This bracket joins a servo motor's brake housing to its stator and carries the front bearing. Distances run back from the housing's rear face, and angles anticlockwise as seen from behind.

- Housing: 64 H7 bore, 3 mm deep; four M4 screws at 45° and every 90°, reaching 7.7 mm.
- Brake: 60 mm plate seated at 2.5 mm. Three M3 screws, radius 26 mm, at 60° and every 120°, reach 7.65 mm. Round them, 5.6 mm rivet heads stand 0.5 mm proud.
- Bearing: 28 × 8 mm, front at 6 mm, fitted from the front, held both ways.
- Stator: 82 mm across, 15 mm thick, front at 20 mm. Two 4 mm dowels at 45° and 225° enter 6 mm. Four M4 × 40 bolts at 15° and every 90° pass to threads behind it.
- Winding: from 9.5 mm, radii 23 to 31 mm. Rotor: from 17 mm.

Housing screws, dowels and bolts share radius 36.75 mm. Load: 1.65 N m, 50 N forward. 6,000 a year.

At 6,000 a year a die casting in A380 pays, turned from both ends where it locates something. The 63.97 mm spigot, the brake's recess and the 28 mm bearing bore are all turned true to one axis.

The bearing rests on a 2 mm lip behind and a circlip in front. The circlip takes the 50 N, and the bearing still goes in from the front. Its boss ends at 16 mm, 1 mm short of the rotor.

The floor is 3.5 mm thick, too little for the brake's M3 screws, so three bosses carry their threads back to 8.5 mm. That leaves 1 mm to the winding. Shallow sinks take the rivet heads.

The tie bolts' heads sit in windows 4.2 mm deep, so 40 mm bolts reach 4.2 + 40 − 35 = 9.2 mm past the stator. Both dowels share their bosses with housing screws, threaded from the front and reamed from the back. Walls start at 3 mm and thicken inward with the draft.

The model, in FreeCAD:

```python
"""Front bracket."""

import math
import FreeCAD as App
import Part
from FreeCAD import Vector

STOCK = 0.5  # on machined faces of die castings
DRAFT_IN, DRAFT_OUT = 2.5, 1.2
CAST_R, BOSS_BLEND = 1, 2.2
LEAD_IN, SEAM = 0.5, 0.2  # chamfers on fits, and on the edges where two sections meet
PLAY = 0.03
PITCH = {2.5: 0.45, 3: 0.5, 4: 0.7}
CLEAR = {3: 3.4, 4: 4.5}
DRILL_POINT = 140
BODY_D, ROOM_D = 82, 76
BOLT_CIRCLE_R = 36.75  # tie bolts, housing screws and dowels
TIE_ANGLE, EAR_ANGLE = 15, 45
DOWEL_D = 4
DOWEL_PRESS = 0.02
DOWEL_HOLE_L, DOWEL_PILOT_D, DOWEL_PILOT_L = 6, 3.8, 7  # drilled, then reamed
DOWEL_ANGLES = (EAR_ANGLE, EAR_ANGLE + 180)
BOSS_D = 8
REGISTER_D = 64
REGISTER_L = 2.5
FRONT_L = 20
WINDOW_W, WINDOW_L, WINDOW_R = 8.5, 4.2, 33
RECESS_D, RECESS_DEPTH, FRONT_FLOOR = 60.5, 2.5, 6
MAIN_BEARING = (12, 28, 8, 17.1)  # 6001: bore, outside, width, inner ring
BEARING_BOSS_D, BEARING_LIP_D, BEARING_LIP_T = 35, 24.5, 2
MAIN_CLIP_GROOVE = 29.4
MAIN_CLIP_SLOT = 1.3
BRAKE_BOSS_D, BRAKE_BOSS_END = 7, 8.5
RIVET_SINK_D, RIVET_SINK_DEPTH = 6.2, 0.7  # for the riveted ends of the brake's spacers, which so clock the brake
HOUSING_THREAD_L = 10
BRAKE_SCREW_R = 26
BRAKE_SCREW_ANGLE = 60

ORIGIN, X_AXIS, Z_AXIS = Vector(0, 0, 0), Vector(1, 0, 0), Vector(0, 0, 1)


def polar(r, angle):
    return r * math.cos(math.radians(angle)), r * math.sin(math.radians(angle))


def lean(depth, angle):
    """How far a drafted wall moves over that depth."""
    return depth * math.tan(math.radians(angle))


def quarters(angle):
    return [angle + 90 * k for k in range(4)]


def thirds(angle):
    return [angle + 120 * k for k in range(3)]


def around(shape, r, angles, z=0):
    """Copies of a round shape on a circle."""
    return [shape.translated(Vector(*polar(r, angle), z)) for angle in angles]


def outline(*corners):
    """A closed outline; a third number rounds that corner."""
    points = [Vector(corner[0], corner[1], 0) for corner in corners]
    ends, arcs = [], []
    for k, corner in enumerate(corners):
        point = points[k]
        if len(corner) > 2:
            r = corner[2]
            back = (points[k - 1] - point).normalize()
            ahead = (points[(k + 1) % len(points)] - point).normalize()
            half = back.getAngle(ahead) / 2
            start = point + back * (r / math.tan(half))
            end = point + ahead * (r / math.tan(half))
            middle = point + (back + ahead).normalize() * (r / math.sin(half) - r)
            ends.append((start, end))
            arcs.append(Part.Arc(start, middle, end).toShape())
        else:
            ends.append((point, point))
            arcs.append(None)
    edges = []
    for k, arc in enumerate(arcs):
        edges.append(Part.LineSegment(ends[k - 1][1], ends[k][0]).toShape())
        if arc:
            edges.append(arc)
    return Part.Wire(edges)


def section(*corners):
    """A half section about the z axis, from (r, z) corners."""
    return Part.Face(outline(*corners).rotated(ORIGIN, X_AXIS, 90))


def turned(*corners):
    """The solid of revolution with that half section."""
    return section(*corners).revolve(ORIGIN, Z_AXIS, 360)


def spigot(d, length):
    """The corners of a spigot that stands out from z = 0 toward the output end."""
    return [(d / 2 - LEAD_IN, -length), (d / 2, LEAD_IN - length), (d / 2, 0)]


def blind_hole(d, depth, thread=0, length=0):
    """A drilled hole down from z = 0, with its point; for the dowels it is then reamed to the diameter thread, over that length."""
    hole = turned((0, 1), (d / 2, 1), (d / 2, -depth), (0, -depth - lean(d / 2, 90 - DRILL_POINT / 2)))
    if thread:
        hole = hole.fuse(Part.makeCylinder(thread / 2, length + 1, Vector(0, 0, -length))).removeSplitter()
    return hole


def room_outline(d, z, angles, boss_d, circle_r, inset):
    """The room's plan at z, with its walls moved in by inset."""
    wall_r, blend_r = d / 2 - inset, BOSS_BLEND - inset
    centre_r, reach = d / 2 - BOSS_BLEND, boss_d / 2 + BOSS_BLEND
    # angle from a boss to the centres of its blends
    spread = math.degrees(math.acos((centre_r ** 2 + circle_r ** 2 - reach ** 2) / (2 * centre_r * circle_r)))

    def at(r, angle):
        return Vector(*polar(r, angle), z)

    def blend(boss_angle, angle):
        """The ends and middle of a blend, from the wall to the boss."""
        centre = at(centre_r, angle)
        to_wall = Vector(*polar(1, angle), 0)
        to_boss = (at(circle_r, boss_angle) - centre).normalize()
        return (centre + to_wall * blend_r,
                centre + (to_wall + to_boss).normalize() * blend_r,
                centre + to_boss * blend_r)

    angles = sorted(angles)
    edges = []
    for angle, following in zip(angles, angles[1:] + [angles[0] + 360]):
        wall_1, middle_1, boss_1 = blend(angle, angle - spread)
        wall_2, middle_2, boss_2 = blend(angle, angle + spread)
        edges += [Part.Arc(wall_1, middle_1, boss_1).toShape(),
                  Part.Arc(boss_1, at(circle_r - boss_d / 2 - inset, angle), boss_2).toShape(),
                  Part.Arc(boss_2, middle_2, wall_2).toShape(),
                  Part.Arc(wall_2, at(wall_r, (angle + following) / 2), at(wall_r, following - spread)).toShape()]
    return Part.Wire(edges)


def cast_room(d, z, depth, angles, boss_d=BOSS_D, circle_r=BOLT_CIRCLE_R):
    """The room that a die's core leaves: open at z, with bosses on its wall at those angles."""
    floor = z + depth
    room = Part.makeLoft([room_outline(d, z, angles, boss_d, circle_r, 0),
                          room_outline(d, floor, angles, boss_d, circle_r, lean(abs(depth), DRAFT_IN))], True, True)
    return room.makeFillet(CAST_R, [e for e in room.Edges if abs(e.CenterOfMass.z - floor) < 1e-3])


def cast_boss(d, root, top, draft=DRAFT_IN, blend=CAST_R):
    """A round boss, d across its top, that blends into the face at root."""
    sunk, r = root + math.copysign(0.5, root - top), d / 2 + lean(abs(top - root), draft)
    return turned((0, top), (d / 2, top), (r, root, blend), (r + 1.1 * blend, root), (r + 1.1 * blend, sunk), (0, sunk))


def core_pin(hole):
    """What a die's pin leaves, down from z = 0, where that hole is drilled later."""
    d = hole - 0.3
    return turned((0, 0), (d / 2, 0), (d / 2 - lean(3 * d, 1.5), -3 * d, 0.8), (0, -3 * d))


FRONT_BORE_END = FRONT_FLOOR + MAIN_BEARING[2]


def front_bracket_casting():
    r, back, spigot_top = BODY_D / 2 + 0.35, FRONT_L + STOCK, -REGISTER_L - STOCK
    seat_r, lip_r, boss_end = MAIN_BEARING[1] / 2 - 0.35, BEARING_LIP_D / 2 - STOCK, FRONT_BORE_END + BEARING_LIP_T
    casting = turned((0, RECESS_DEPTH - STOCK), (RECESS_D / 2 - 0.7, RECESS_DEPTH - STOCK, 0.8), (RECESS_D / 2 - 0.3, spigot_top),
                     (REGISTER_D / 2 + 0.3, spigot_top), (REGISTER_D / 2 + 0.5, -STOCK, 0.8), (r, -STOCK), (r + lean(back, DRAFT_OUT), back),
                     (0, back))
    casting = casting.cut(cast_room(ROOM_D, back, FRONT_FLOOR - back, quarters(TIE_ANGLE) + quarters(EAR_ANGLE)))
    brake_boss = cast_boss(BRAKE_BOSS_D, FRONT_FLOOR, BRAKE_BOSS_END, 2 * DRAFT_IN)
    casting = casting.fuse([cast_boss(BEARING_BOSS_D, FRONT_FLOOR, boss_end),
                            *around(brake_boss, BRAKE_SCREW_R, thirds(BRAKE_SCREW_ANGLE))]).removeSplitter()
    casting = casting.cut(turned((0, 0), (seat_r + lean(2, DRAFT_IN), 0),
                                 (seat_r - lean(FRONT_BORE_END - 2.5, DRAFT_IN), FRONT_BORE_END - STOCK, 0.8),
                                 (lip_r, FRONT_BORE_END - STOCK), (lip_r - 0.3, boss_end), (0, boss_end)))
    ear_pin = core_pin(4 - PITCH[4])
    casting = casting.cut(around(ear_pin.rotated(ORIGIN, X_AXIS, 180), BOLT_CIRCLE_R, quarters(EAR_ANGLE), -STOCK)
                          + around(ear_pin, BOLT_CIRCLE_R, quarters(EAR_ANGLE), back)
                          + around(core_pin(CLEAR[4]), BOLT_CIRCLE_R, quarters(TIE_ANGLE), back))
    # windows for the heads of the tie bolts
    ends = []
    for z, wider in ((WINDOW_L, 0), (spigot_top - 1, lean(WINDOW_L + 1 - spigot_top, DRAFT_IN))):
        x0, x1 = WINDOW_R - wider, WINDOW_R + 2 * WINDOW_W + wider
        y, corner_r = WINDOW_W / 2 + wider, WINDOW_W / 2 - 0.5 + wider
        ends.append(outline((x0, -y, corner_r), (x1, -y, corner_r), (x1, y, corner_r), (x0, y, corner_r)).translated(Vector(0, 0, z)))
    window = Part.makeLoft(ends, True, True)
    casting = casting.cut([window.rotated(ORIGIN, Z_AXIS, angle) for angle in quarters(TIE_ANGLE)])
    return casting.removeSplitter()


FRONT_SKIN = [*spigot(REGISTER_D - PLAY, REGISTER_L),
              (BODY_D / 2 - SEAM, 0), (BODY_D / 2, SEAM), (BODY_D / 2, FRONT_L - SEAM), (BODY_D / 2 - SEAM, FRONT_L)]
FRONT_BORE = [(RECESS_D / 2 + LEAD_IN, -REGISTER_L), (RECESS_D / 2, LEAD_IN - REGISTER_L), (RECESS_D / 2, RECESS_DEPTH),
              (MAIN_BEARING[1] / 2 + LEAD_IN, RECESS_DEPTH), (MAIN_BEARING[1] / 2, RECESS_DEPTH + LEAD_IN), (MAIN_BEARING[1] / 2, FRONT_BORE_END),
              (BEARING_LIP_D / 2, FRONT_BORE_END)]

bracket = front_bracket_casting()
bracket = bracket.common(turned(*FRONT_SKIN, (BEARING_LIP_D / 2, FRONT_L), *FRONT_BORE[::-1]))
bracket = bracket.cut(Part.makeCylinder(MAIN_CLIP_GROOVE / 2, MAIN_CLIP_SLOT, Vector(0, 0, FRONT_FLOOR - MAIN_CLIP_SLOT)))

tie_hole = Part.makeCylinder(CLEAR[4] / 2, FRONT_L + 2, Vector(0, 0, -1))
bracket = bracket.cut(around(tie_hole, BOLT_CIRCLE_R, quarters(TIE_ANGLE)))
ear_hole = Part.makeCylinder((4 - PITCH[4]) / 2, FRONT_L + 2, Vector(0, 0, -1))
bracket = bracket.cut(around(ear_hole, BOLT_CIRCLE_R, quarters(EAR_ANGLE)))
housing_thread = Part.makeCylinder(4 / 2, HOUSING_THREAD_L + 1, Vector(0, 0, -1))
bracket = bracket.cut(around(housing_thread, BOLT_CIRCLE_R, quarters(EAR_ANGLE)))

dowel_hole = blind_hole(DOWEL_PILOT_D, DOWEL_PILOT_L, DOWEL_D - DOWEL_PRESS, DOWEL_HOLE_L)
bracket = bracket.cut(around(dowel_hole, BOLT_CIRCLE_R, DOWEL_ANGLES, FRONT_L))

rivet_hole = Part.makeCylinder(3 / 2, FRONT_L, Vector(0, 0, RECESS_DEPTH))
rivet_hole = rivet_hole.fuse(Part.makeCylinder(RIVET_SINK_D / 2, RIVET_SINK_DEPTH + 1, Vector(0, 0, RECESS_DEPTH - 1)))
bracket = bracket.cut(around(rivet_hole, BRAKE_SCREW_R, thirds(BRAKE_SCREW_ANGLE)))

result = bracket.removeSplitter()
Part.show(result)
```
